- In an incubator's air duct, a bare heating element glows at the sheet that faces the cultures. This part keeps the glow off that sheet without blocking the air, which is blown downwards.
- Datum: rear face of the facing sheet, its centre line, and the element's lowest pass.
- The facing sheet has side flanges 470 mm apart inside, which reach 19 mm back. They are the only place to hold on to.
- Element: 500 W, 8 mm thick, four level passes 30 mm apart, out to ±184 mm. Its nearest surface is 11 mm behind the datum face; it may reach about 320 °C (estimate, to be tested).
- The duct's back wall is 31 mm behind the datum face.
- No load but its own weight. Damp air, runs of up to a week.
- Yearly need: 400.

A plain channel does this: a flat web across the duct, with both ends bent back.

- **Material:** stainless 304, 1 mm, from bright sheet. It stands 6 mm from an element at some 320 °C and needs no coat that heat could spoil, and a bright face throws much of the glow back.
- **Process:** laser-cut with two bends; the ends are spot-welded inside the 470 mm between the flanges, so no screws sit in the heat.
- **Position:** the web stands 4 mm behind the facing sheet. Air runs down both its faces and carries off the heat that it takes up.
- **Open top and bottom:** a flange there would stand in the air on one face or the other.
- **Height:** 170 mm, which is 40 mm beyond the centres of the top and bottom passes. The web's back is 10 mm from those centres, so glow from there passes the edge at about 14° to the sheet (10 in 40).

The part in build123d (millimetres):

```python
"""Heat shield. Keeps the element's glow off the baffle, which is the facing sheet; air runs down both its faces.

The brief's datum is at (0, 481, 300) here; y runs back and z up.
"""

from build123d import *

Z = Vector(0, 0, 1)
LINER_T = 1
LINER_X = 236.7
BAFFLE_Y = 480
BAFFLE_X = LINER_X - 0.7
BAFFLE_FLANGE = 20
HEATER_Z = 300
HEATER_PITCH = 30
SHIELD_GAP = 5
SHIELD_LAP = 40


def beside(points, d):
    """The corners of a run of lines, moved d to its left."""
    points = [Vector(*p) for p in points]
    ways = [(b - a).normalized() for a, b in zip(points, points[1:])]
    return [p + Z.cross(u + v) * d / (1 + u.dot(v)) for p, u, v in zip(points, ways[:1] + ways, ways + ways[-1:])]


def bent(points, t, r=None):
    """The section of a bent sheet that follows points, with its thickness to their left."""
    near, far, r = beside(points, 0), beside(points, t), r or t
    with BuildSketch() as section:
        Polygon(*near, *far[::-1], align=None)
        for a, b, c, twin in zip(near, near[1:], near[2:], far[1:]):
            outer, inner = (b, twin) if (b - a).cross(c - b).Z > 0 else (twin, b)
            fillet(section.vertices().sort_by_distance(inner)[0], r)
            fillet(section.vertices().sort_by_distance(outer)[0], r + t)
    return section.sketch


def channel(half, y, high):
    """Adds a sheet across the duct, with its edges bent back."""
    with BuildPart() as sheet:
        with BuildSketch():
            add(bent([(-half, BAFFLE_Y + BAFFLE_FLANGE), (-half, y), (half, y), (half, BAFFLE_Y + BAFFLE_FLANGE)], LINER_T))
        extrude(amount=high[1] - high[0])
    add(Pos(Z=high[0]) * sheet.part)


with BuildPart() as shield:
    channel(BAFFLE_X - LINER_T, BAFFLE_Y + SHIELD_GAP, (HEATER_Z - SHIELD_LAP, HEATER_Z + 3 * HEATER_PITCH + SHIELD_LAP))

result = shield.part
```
